Two side decks slide out of a work platform by hand on galvanised steel tubes, 40 mm wide and 80 high, which pass each other at the middle with axes 60 mm apart. Rollers elsewhere steer each deck to within 0.8 mm. A pair of these guides, one on each face of a 6.35 mm steel plate, holds the tubes' inner ends down. With people on an extended deck, one tube lifts with about 2.9 kN, shared by the pair. Measured from the tubes' undersides, M6 bolts cross the plate midway between the tubes, at 36 mm below and 97 above. The plate reaches 70 mm to one side and 72.5 to the other, 46 down and 112 up. Deck posts and stop screws on top of the tubes strike the guide at the ends of travel. Wet, muddy, unlubricated; 100 a year.

Zinc on steel would scrape and seize without grease, so the guide is acetal, cut from 12.7 mm sheet. The laser makes both windows in one pass, with no mould to pay for.

Each window leaves 2.5 mm beside the tube and 1.2 mm above. The rollers do the steering, and a tighter guide would fight them. Between the windows stays a 15 mm web.

The lifting tube presses on the bridge above its window, which is 27 mm deep. Half of 2.9 kN on the tube's 28 mm flat makes 4 MPa. Even as a bare cantilever the bridge sees about 1,450 × 22 / 1,520 = 21 MPa. The same bridge stops the posts and screws that ride on the tubes.

The outline is 130 × 154 mm with 5 mm corners, flush with the plate at the bottom and inside its other edges, and two 6.6 mm holes take the bolts.

The model, in FreeCAD:

```python
"""Centre guide."""

import FreeCAD as App
import Part
from FreeCAD import Vector

T13 = 12.7
WING_TUBE = (40, 80, 3)
CLEAR = {3: 3.4, 4: 4.5, 5: 5.5, 6: 6.6, 8: 9, 10: 11, 12: 13.5, 14: 15.5, 16: 17.5}
STAGGER = 60
SLIDE_Z = 1428
SLIDE_PLAY, SLIDE_FLOAT = 0.8, 2.5
SLIDE_FOOT = SLIDE_Z - WING_TUBE[1] / 2
GUIDE_HALF = 65
GUIDE_FOOT = 1342
GUIDE_TOP = 1500
GUIDE_BOLT_ZS = (1352, 1485)
SIDES = (1, -1)


def block(x, half, foot, top, r):
    """A plate centred on x, with its four upright edges rounded."""
    box = Part.makeBox(2 * half, top - foot, T13, Vector(x - half, foot, 0))
    return box.makeFillet(r, [e for e in box.Edges if e.BoundBox.ZLength > T13 / 2])


def slide_windows(top):
    """The ways of the two slide tubes, which rest on y = 0."""
    half = WING_TUBE[0] / 2 + SLIDE_FLOAT
    return [block(s * STAGGER / 2, half, 0, top, 3) for s in SIDES]


part = block(0, GUIDE_HALF, GUIDE_FOOT - SLIDE_FOOT, GUIDE_TOP - 4 - SLIDE_FOOT, 5)
holes = [Part.makeCylinder(CLEAR[6] / 2, T13 + 2, Vector(0, z - SLIDE_FOOT, -1)) for z in GUIDE_BOLT_ZS]
part = part.cut(slide_windows(WING_TUBE[1] + 1.5 * SLIDE_PLAY) + holes)

result = part
Part.show(result)
```
